This is the left side of a dining chair's seat frame, 30 mm thick; 3,000 are needed a year. Measure from the middle of the seat's underside, x to the left and y to the rear. The front and rear rails butt against it at x = 105 and x = 90, with pairs of 8.1 mm holes at y = -194 and -176, and at y = 172 and 190, all 10 mm up. A front leg with a 22 mm round tenon, 24.5 mm long, comes up at (159, -166). A 34 mm round rear post passes the corner at (161, 179), leaning 4° inward and 5° forward. A 9 mm panel lies flush on top, reaching x = 172. A 25 mm wide back slat lands on the rear wall at (127, 189), and a brace meets the underside near (161, 4). The rail carries half of a 1,300 N sitter, and the post pulls at its corner when the sitter leans back. Boards are under 200 mm wide.

I rout the rail from oak, with the grain running front to rear. It is about 111 mm wide, so one board gives it. A 9 mm rebate takes the panel and leaves 21 mm of ledge below.

The leg socket sits outside the rebate, in the full 30 mm. At 25 mm deep it leaves 5 mm of wood above, and the leg's shoulder takes the weight. A hole from the inner wall lets a 4 mm screw lock the tenon.

The post lies in a hollow cut at its own lean, 0.05 mm over its diameter for glue. An 8.1 mm bolt hole runs from there to the inner wall through about 45 mm of wood. The hole is a close fit, so the bolt also resists sliding.

The joint faces have 8.1 mm dowel holes, because end grain meeting side grain glues badly. The slat's foot gets a slanting housing, open toward the post. Pilots for the slat and two brace screws are bored with the chair cramped dry.

The part in FreeCAD (millimetres):

```python
"""Left rail. Here x runs to the right: the rail is drawn at positive x, then mirrored to negative x before the slat's housing is cut."""

import math

import FreeCAD as App
import Part
from FreeCAD import Vector

SEAT_H, SEAT_T, SEAT_SLOPE = 458, 30, 3
SEAT_TOP_R, SEAT_UNDER_R = 6, 3
SEAT_OUTLINE = [(0, -220, 1000), (180, -198, 70), (217, 0, 520), (158, 180, 6), (0, 258, 195)]
PANEL_OUTLINE = [(0, -192, 800), (154, -173, 70), (186, 0, 440), (131, 156, 80), (0, 237, 180)]
OPENING = [(112, -163, 12), (143, -132, 12), (143, 30, 300), (124, 123, 12), (98, 160, 12)]  # under the panel
PANEL_T = 9
FRONT_JOINT_X, FRONT_DOWELS_Y = 105, (-194, -176)
REAR_JOINT_X, REAR_DOWELS_Y = 90, (172, 190)
DOWEL_D, DOWEL_L, DOWEL_Z = 8, 35, 10
LEG_D = 32
LEG_X, LEG_Y, LEG_SPLAY = 159, -166, 0.5
POST_D = 34  # 2 thicker than the legs, for the load on the back
POST_KNEE = (144, 161, 560)
POST_BEND, POST_R = 24, 1050
POST_LEAN, POST_TURN = (6.5, -6.5), 56
TENON_D = 22
SOCKET_DEPTH = 25
GLUE_PLAY, DOWEL_PLAY = 0.05, 0.1  # round a tenon or in a cove, and round a dowel
SLAT_W = 25
SLAT_T = 8
CROSS_AT, CROSS_LEAN, SLAT_SLANT = (0, 237, 600), 7.5, 37
SLAT_KNEE, SLAT_BEND, SLAT_REACH = 85, 15, 132  # the rear slat, from the crossing to a knee and on to a screw
SLAT_PLAY = 1
ARCH_D = 25
ARCH_SPLAY = 2
FOOT_COVE = 5
SIDE_ARCH_Z = 295
SIDE_ARCH_TURN = 14
CROWN_FLAT, SIDE_CROWNS = 2, (-18, 18)  # a side arch has two crown screws
HEAD_SINK = 1
CROWN_SCREW = (5, 40)
SLAT_SCREW = (4, 35)
LOCK_SCREW_D, LOCK_SCREW_Z = 4, 12
BOLT_HOLE = 8.1
BOLT_Z = 10.5
X, Y, Z = Vector(1, 0, 0), Vector(0, 1, 0), Vector(0, 0, 1)


def move(x, y, z):
    """A shift without a turn."""
    return App.Placement(Vector(x, y, z), App.Rotation())


def rot(x=0, y=0, z=0):
    """A turn about x, then about the new y, then about the new z."""
    return App.Placement(Vector(0, 0, 0), App.Rotation(X, x) * App.Rotation(Y, y) * App.Rotation(Z, z))


def turned(vector, axis, angle):
    """A vector turned about a unit axis square to it."""
    a = math.radians(angle)
    return vector * math.cos(a) + axis.cross(vector) * math.sin(a)


# All places are in the frame of the seat, whose underside is at z = 0
CHAIR = App.Placement(Vector(0, 0, SEAT_H - SEAT_T), App.Rotation(X, -SEAT_SLOPE)).inverse()
UP = Vector(0, -math.sin(math.radians(SEAT_SLOPE)), math.cos(math.radians(SEAT_SLOPE)))
LEG = move(LEG_X, LEG_Y, 0) * rot(LEG_SPLAY, -LEG_SPLAY)
POST = CHAIR * move(*POST_KNEE) * rot(*POST_LEAN, POST_TURN)


def post_at(level):
    """The centre and direction of the post at a level of the seat, within the bend at its knee."""
    x_dir, z_dir = POST.Rotation.multVec(X), POST.Rotation.multVec(Z)
    a, b = x_dir.z, z_dir.z
    start = POST_R * math.tan(math.radians(POST_BEND / 2))
    rise = (level - POST.Base.z + b * start) / POST_R - a
    t = math.atan2(a, b) + math.asin(rise / math.hypot(a, b))
    point = (
        POST.Base
        + x_dir * (POST_R * (1 - math.cos(t)))
        + z_dir * (POST_R * math.sin(t) - start)
    )
    return point, x_dir * math.sin(t) + z_dir * math.cos(t)


def at_height(rod, height):
    """The centre of the straight part of a leg or post at a height above the floor."""
    z_dir = rod.Rotation.multVec(Z)
    rise = height - (SEAT_H - SEAT_T) - rod.Base.dot(UP)
    return rod.Base + z_dir * (rise / z_dir.dot(UP))


def seat_wall(start, end, near):
    """The point of a wall of the opening nearest to another, and the wall's outward normal."""
    corner = Vector(start[0], start[1], 0)
    along = (Vector(end[0], end[1], 0) - corner).normalize()
    normal = along.cross(Z)
    return near - normal * (near - corner).dot(normal), normal


def side_crowns():
    """The crown screws of the arch that rises from leg and post to the underside of the seat."""
    first, second = at_height(LEG, SIDE_ARCH_Z), at_height(POST, SIDE_ARCH_Z)
    inwards, feet = [], []
    for rod, centre, d, side in ((LEG, first, LEG_D, 1), (POST, second, POST_D, -1)):
        z_dir = rod.Rotation.multVec(Z)
        across = z_dir.cross(second - first).normalize()
        inward = turned(across, z_dir, side * (SIDE_ARCH_TURN - 90))
        inwards.append(inward)
        feet.append(centre + inward * ((d + GLUE_PLAY) / 2 + ARCH_D / 2 - FOOT_COVE))
    normal = (feet[1] - feet[0]).cross(Z).normalize()
    tops = []
    for foot, inward, side in zip(feet, inwards, (1, -1)):
        rise = turned(normal.cross(inward * side).normalize(), normal, -side * ARCH_SPLAY)
        tops.append(foot + rise * ((CROWN_FLAT - ARCH_D / 2 - foot.z) / rise.z))
    middle, along = (tops[0] + tops[1]) * 0.5, (tops[1] - tops[0]).normalize()
    return [(middle.x + x * along.x, middle.y + x * along.y) for x in SIDE_CROWNS]


def outline(half, base=0):
    """A symmetrical outline with rounded corners."""
    corners = half + [(-x, y, r) for x, y, r in half[::-1] if x]
    points = [Vector(x, y, base) for x, y, _ in corners]
    arcs = []
    for i, (point, (_, _, r)) in enumerate(zip(points, corners)):
        before = (points[i - 1] - point).normalize()
        after = (points[(i + 1) % len(points)] - point).normalize()
        angle = before.getAngle(after) / 2
        start = point + before * (r / math.tan(angle))
        middle = point + (before + after).normalize() * (r / math.sin(angle) - r)
        end = point + after * (r / math.tan(angle))
        arcs.append((start, middle, end))
    edges = []
    for i, (start, middle, end) in enumerate(arcs):
        edges.append(Part.LineSegment(arcs[i - 1][2], start).toShape())
        edges.append(Part.Arc(start, middle, end).toShape())
    return Part.Face(Part.Wire(edges))


def edges_at(shape, level):
    """The edges that lie at a level."""
    return [e for e in shape.Edges if all(abs(v.Z - level) < 1e-4 for v in e.Vertexes)]


# The rebated frame that the four seat rails make together
ring = outline(SEAT_OUTLINE).extrude(Z * SEAT_T)
ring = ring.makeFillet(SEAT_TOP_R, edges_at(ring, SEAT_T))
ring = ring.makeFillet(SEAT_UNDER_R, edges_at(ring, 0))
ring = ring.cut(outline(OPENING).extrude(Z * SEAT_T))
ring = ring.cut(outline(PANEL_OUTLINE, SEAT_T - PANEL_T).extrude(Z * PANEL_T))

# What the cross rails leave of the frame on the right
stretch = [(FRONT_JOINT_X, -300), (300, -300), (300, 300),
           (REAR_JOINT_X, 300), (REAR_JOINT_X, 0), (FRONT_JOINT_X, 0)]
stretch = Part.makePolygon([Vector(x, y, 0) for x, y in stretch + stretch[:1]])
rail = ring.common(Part.Face(stretch).extrude(Z * SEAT_T))

# Leg socket and post cove
rail = rail.cut(Part.makeCylinder(TENON_D / 2, SOCKET_DEPTH, Vector(LEG_X, LEG_Y, 0)))
centre, direction = post_at(SEAT_T / 2)
rail = rail.cut(
    Part.makeCylinder((POST_D + GLUE_PLAY) / 2, 4 * POST_D, centre - direction * (2 * POST_D), direction)
)

# Dowel holes
for joint_x, dowels_y in ((FRONT_JOINT_X, FRONT_DOWELS_Y), (REAR_JOINT_X, REAR_DOWELS_Y)):
    for y in dowels_y:
        rail = rail.cut(
            Part.makeCylinder((DOWEL_D + DOWEL_PLAY) / 2, DOWEL_L / 2 + 1, Vector(joint_x, y, DOWEL_Z), X)
        )

# Bolt hole, from the opening to the post
centre, _ = post_at(BOLT_Z)
nut_seat, outward = seat_wall(OPENING[3], OPENING[4], centre)
rail = rail.cut(
    Part.makeCylinder(BOLT_HOLE / 2, (centre - nut_seat).Length + 1, nut_seat - outward, outward)
)

# Pilots of the crown screws
crown_pilot = CROWN_SCREW[1] - (ARCH_D - CROWN_FLAT - HEAD_SINK) + 0.5
for x, y in side_crowns():
    rail = rail.cut(Part.makeCylinder(0.7 * CROWN_SCREW[0] / 2, crown_pilot, Vector(x, y, 0)))

# Tenon lock screw; its countersink runs out above the head
above = 3
tenon = Vector(LEG_X, LEG_Y, LOCK_SCREW_Z)
lock_face, outward = seat_wall(OPENING[0], OPENING[1], tenon)
lock_grip = (tenon - lock_face).Length - TENON_D / 2
lock_start = lock_face - outward * above
sink = LOCK_SCREW_D + above  # radius and depth of the 90 degree countersink
rail = rail.cut(Part.makeCylinder((LOCK_SCREW_D + 0.5) / 2, lock_grip + 2 * above, lock_start, outward))
rail = rail.cut(Part.makeCone(sink, 0, sink, lock_start, outward))

rail = rail.mirror(Vector(0, 0, 0), X)

# Housing of the slat foot, its floor at the wall; it is open toward the post
SLAT = (
    CHAIR * move(*CROSS_AT) * rot(90 - CROSS_LEAN)
    * move(0, 0, -1.5 * SLAT_T) * rot(0, 0, 90 - SLAT_SLANT) * rot(90)
)  # X rises to the right, Y forward
SLAT_FOOT = (
    SLAT * move(-SLAT_KNEE, 0, 0) * rot(0, 0, -SLAT_BEND)
    * move(-SLAT_REACH, SLAT_T / 2, 0) * rot(90, 0, 90)
)
HOUSING_W, HOUSING_L = SLAT_W + 2 * SLAT_PLAY, 4 * SLAT_W
housing = Part.makeBox(2 * HOUSING_W, HOUSING_L, SLAT_W, Vector(-1.5 * HOUSING_W, -HOUSING_L / 2, 0))
housing.Placement = SLAT_FOOT
rail = rail.cut(housing)
rail = rail.cut(
    Part.makeCylinder(
        0.7 * SLAT_SCREW[0] / 2, SLAT_SCREW[1] - SLAT_T + 0.5,
        SLAT_FOOT.Base, SLAT_FOOT.Rotation.multVec(Vector(0, 0, -1)),
    )
)

result = rail.removeSplitter()
Part.show(result)
```
